Two cameras low on the rover's front deck measure the near ground in stereo. I need the piece that holds them in line.

Their optical axes are 160 mm apart and parallel, dipping 20° below level. Each camera is a 40 x 40 mm case, 175 g with its lens, with a 40 mm ring standing 9 mm proud of its front and four M2.5 threads on a 34 mm square round it. The lens screws into the ring and must stay reachable.

Two feet, 14 mm wide, stand on the deck 48 mm to either side of the middle. Their faces lie square to the optical axes, each with two M3 threads 16 mm apart. Measured up these faces from the lower threads, the cameras' centres lie at 10 mm; the deck lies 16 mm below. Dust, and the odd knock. Two a year.

Both cameras bolt against the back of one flat plate, so the plate itself makes their axes parallel and nothing needs adjusting. It is laser-cut from 4 mm 6061-T6, without bends; countersinks and small holes follow in a jig.

The plate is 214 x 48 mm. Two 40.4 mm holes, 160 apart, let the camera rings through and leave 3.8 mm of metal above and below. The rings still stand 5 mm out in front, so the lenses can be changed in place.

Four countersunk M3 screws hold it to the feet with flush heads. The lower edge lies 14 mm below the lower screws. With the 20° dip, its front corner still clears the deck by about 0.6 mm. The lower edge is relieved by 3 mm over the middle 76 mm.

CAD program (CadQuery, mm):

```python
"""Camera bar. y runs up from its lower edge, 14 mm below the lower foot screws; its back, against cameras and feet, lies at z = 0."""

import cadquery as cq

CLEAR = {2.5: 2.9, 3: 3.4, 4: 4.5, 5: 5.5, 6: 6.6}  # ISO 273 clearance holes
SUNK = 2.24  # ISO 10642 head across, per thread diameter


def corners_of(x, y):
    return [(i * x, j * y) for i in (1, -1) for j in (1, -1)]


BAR = (214, 48, 4)
BAR_BASE = 160
BAR_FOOT_X = 48
BAR_SCREWS = (14, 30)
CAMERA_RING = (40, 9)
CAMERA_SCREWS = corners_of(17, 17)


length, height, t = BAR
cameras = [(side * BAR_BASE / 2, height / 2) for side in (1, -1)]
camera_screws = [(x + u, y + v) for x, y in cameras for u, v in CAMERA_SCREWS]
bar_screws = [(i * BAR_FOOT_X, y) for i in (1, -1) for y in BAR_SCREWS]

bar = (
    cq.Workplane("XY")
    .polyline([(-length / 2, 0), (-38, 0), (-38, 3), (38, 3), (38, 0), (length / 2, 0), (length / 2, height), (-length / 2, height)])
    .close()
    .extrude(t)
    .edges("|Z")
    .edges(">Y")
    .fillet(1)
)

result = (
    bar.faces(">Z")
    .workplane(origin=(0, 0, t))
    .pushPoints(cameras)
    .hole(CAMERA_RING[0] + 0.4)
    .pushPoints(camera_screws)
    .hole(CLEAR[2.5])
    .pushPoints(bar_screws)
    .cskHole(CLEAR[3], SUNK * 3, 90)
)
```
